At the back of a toy car, each side rail has to be carried 20 mm outboard of a sleeve on the tower. Put the origin midway, with x across and y backward. At x = -10 lies that sleeve, open to the back, with an 8 mm bore, 4 mm deep, and keys 6.05 mm apart above and below; on each key a nib 0.8 mm wide stands 2.8 mm from the bottom, 5.76 mm from its opposite. At x = +10 a 3 mm square bamboo rail arrives from the front, parallel to the sleeve. When the car is lifted by its tower, the hanging front end puts about 12 N mm on the joint. The same part serves left and right, and other models use it freely, also with a stick through its middle. 100,000 a year, pushed together and pulled apart by children.

One part for both sides has to be symmetrical, so I draw an H: two 6 mm square tubes, 22 mm long and 20 mm apart, with a stick socket at all four ends. Any end also fits the sleeve, because the tubes' corners are rounded to 7.9 mm.

Each socket is 5 mm deep. Behind the lead-in the ribs hold the stick along 4.2 mm, and as the pressure spreads, its two forces lie about two thirds of that apart. The 12 N mm becomes a couple of only 12 / 2.8 = 4.3 N there, and of about 5 N in the sleeve, whose 4 mm are shortened alike to 3.6 mm. Ribs on floor and roof bite the stick by 0.2 mm in all, and a 1 mm relief slot lets the walls give. The slot starts 2.4 mm from the end, so the sleeve's nibs click into it and one feature does two jobs.

The web is 4 mm thick, waisted from 12.6 to 7.2 mm, and cored to 1 mm ribs. A star bore at its centre takes the extra stick. ABS is stiff and still springs at the slots. In the mould, two slides carry the socket pins and the halves form web and slots.

The model, in build123d:

```python
"""Bridge connector. The H: two square tubes with a socket at each end, and a trussed web with a star socket."""

import math
from build123d import *

PITCH = 10
HOLE = 8  # the kit's peg hole
LEAD = 0.3  # lead-in of holes, pegs and sockets
PLAY = 0.1  # of every rigid face in its hole or socket
PEG_D = HOLE - PLAY
DRAFT = 0.8
TAPER = math.tan(math.radians(DRAFT))
STICK = 3
SOCKET = STICK + PLAY
GRIP = 0.2  # by so much a socket's ribs bite into the bamboo
SOCKET_RIB_X, SOCKET_RIB_W = 0.8, 0.5  # two ribs on the roof and two on the floor, each side of the relief slot
SOCKET_GRIP = 6  # the ribs are no longer than a child can push a stick along
SOCKET_CORE = 2
TUBE = 6  # square tube round a socket; its corners slide into a sleeve
SLOT_W, SLOT_END = 1, 2.4  # relief slot that lets a socket give, and how far it stops short of a tube's end
STAR_R, STAR_SLOT = 2.7, 0.8  # reach and width of the star bore's slots; it takes a stick by its corners
STAR_FLATS, STAR_CLEAR = STICK - 0.12, 3.3  # its blunt lands grip lightly, and clear the middle of the stick's flats
BRIDGE_L, BRIDGE_SPAN = 22, 2 * PITCH
BRIDGE_SOCKET, BRIDGE_CORE = 5, 5.3  # depths
BRIDGE_SLOT = 5.6  # length
WEB_H, WEB_END, WEB_WAIST, WEB_RIB = 4, 12.6, 7.2, 1
UP = Align.CENTER, Align.CENTER, Align.MIN
DOWN = Align.CENTER, Align.CENTER, Align.MAX
LEVEL = (1, 0, 0)


def facing(origin, way, across=None):
    """A place whose z axis points that way, and its x axis across."""
    return Plane(origin, x_dir=across, z_dir=way).location


def turned(points):
    """The solid of a (radius, z) outline about z."""
    with BuildPart() as body:
        with BuildSketch(Plane.XZ):
            Polygon(*points, align=None)
        revolve(axis=Axis.Z)
    return body.part


def socket(depth, cored=0, grip=SOCKET_GRIP, roof_ribs=True):
    """A square socket for a stick, from z = 0 down: lead-in, draft, then a seat with ribs on its floor (-y) and roof. A thinner pin cores out what lies behind its shoulder."""
    seat, wall = max(depth - grip, 2 * LEAD), SOCKET / 2
    crest = wall - (PLAY + GRIP) / (2 if roof_ribs else 1)
    with BuildPart() as room:
        with BuildSketch(Plane.XZ) as section:
            Polygon((0, 0), (0, -depth), (wall, -depth), (wall, -seat), (wall + TAPER * (seat - LEAD), -LEAD), (wall + LEAD, 0), align=None)
            mirror(about=Plane.YZ)
        extrude(amount=SOCKET, both=True)
        with BuildSketch(Plane.YZ):
            add(section.sketch_local)
        extrude(amount=SOCKET, both=True, mode=Mode.INTERSECT)
        with BuildSketch(Plane.XY.offset(-seat)):
            with Locations((-SOCKET_RIB_X, 0), (SOCKET_RIB_X, 0)):
                Polygon((0, -crest), (-SOCKET_RIB_W, crest - SOCKET), (SOCKET_RIB_W, crest - SOCKET), align=None)
            if roof_ribs:
                mirror(about=Plane.XZ)
        extrude(amount=seat - depth, mode=Mode.SUBTRACT)
        with BuildSketch(Plane.YZ):  # the ribs' run-in
            Polygon((-wall, -seat), (PLAY - crest, -seat - 3 * LEAD), (crest - PLAY, -seat - 3 * LEAD), (wall, -seat), align=None)
        extrude(amount=wall, both=True)
        if cored:
            with BuildSketch(Plane.XY.offset(-depth)):
                Rectangle(SOCKET_CORE, SOCKET_CORE)
            extrude(amount=-cored, taper=DRAFT)
    return room.part


def star(length, flats=STAR_FLATS, slot=STAR_SLOT, clear=STAR_CLEAR):
    """The eight-pointed bore with a lead-in at each end, centred on z = 0; clear: the circle that blunts its lands."""
    with BuildPart() as bore:
        with BuildSketch():
            Rectangle(flats, flats)
            Rectangle(flats, flats, rotation=45)
            with PolarLocations(0, 4, angular_range=180):
                SlotOverall(2 * STAR_R, slot)
            if clear:
                Circle(clear / 2)
        extrude(amount=length / 2, both=True)
        with Locations(facing((0, 0, length / 2), (0, 0, 1)), facing((0, 0, -length / 2), (0, 0, -1))):
            Cone(flats / 2, flats / 2 + 2 * LEAD, 2 * LEAD, align=DOWN)
    return bore.part


def tube(length):
    """A square tube's outside from z = 0 up; its corners are rounded to a peg's size, and end in a lead-in."""
    r = PEG_D / 2
    with BuildPart() as square:
        Box(TUBE, TUBE, length, align=UP)
        add(turned([(0, 0), (r, 0), (r, length - 1.5 * LEAD), (r - LEAD, length), (0, length)]), mode=Mode.INTERSECT)
    return square.part


def web_outline(inset=0):
    """The bridge's waisted web, between the inner walls of its two tubes."""
    span = (BRIDGE_SPAN - TUBE) / 2
    sag = (WEB_END - WEB_WAIST) / 2
    r = (span**2 + sag**2) / (2 * sag)
    with BuildSketch() as web:
        Rectangle(2 * span, WEB_END)
        with Locations(*[(0, side * (WEB_WAIST / 2 + r)) for side in (-1, 1)]):
            Circle(r + inset, mode=Mode.SUBTRACT)
    return web.sketch


def bridge_mouths(side):
    """Places at the mouths of the bridge's two sockets on that side."""
    return [facing((x, side * BRIDGE_L / 2, 0), (0, side, 0), LEVEL) for x in (-BRIDGE_SPAN / 2, BRIDGE_SPAN / 2)]


tubes = -BRIDGE_SPAN / 2, BRIDGE_SPAN / 2
with BuildPart() as bridge:
    with Locations(*[facing((x, 0, 0), (0, side, 0)) for x in tubes for side in (-1, 1)]):
        add(tube(BRIDGE_L / 2))
    with BuildSketch():
        add(web_outline())
        add(web_outline(WEB_RIB), mode=Mode.SUBTRACT)
        Rectangle(BRIDGE_SPAN - TUBE, WEB_RIB)
        Circle(WEB_WAIST / 2 - 0.05)
    extrude(amount=WEB_H / 2, both=True)
    add(star(WEB_H), mode=Mode.SUBTRACT)
    with Locations(*bridge_mouths(-1), *bridge_mouths(1)):
        add(socket(BRIDGE_SOCKET, BRIDGE_CORE), mode=Mode.SUBTRACT)
    with BuildSketch():
        with GridLocations(BRIDGE_SPAN, BRIDGE_L - 2 * SLOT_END - BRIDGE_SLOT, 2, 2):
            SlotOverall(BRIDGE_SLOT, SLOT_W, rotation=90)
    extrude(amount=TUBE, both=True, mode=Mode.SUBTRACT)

result = bridge.part
```
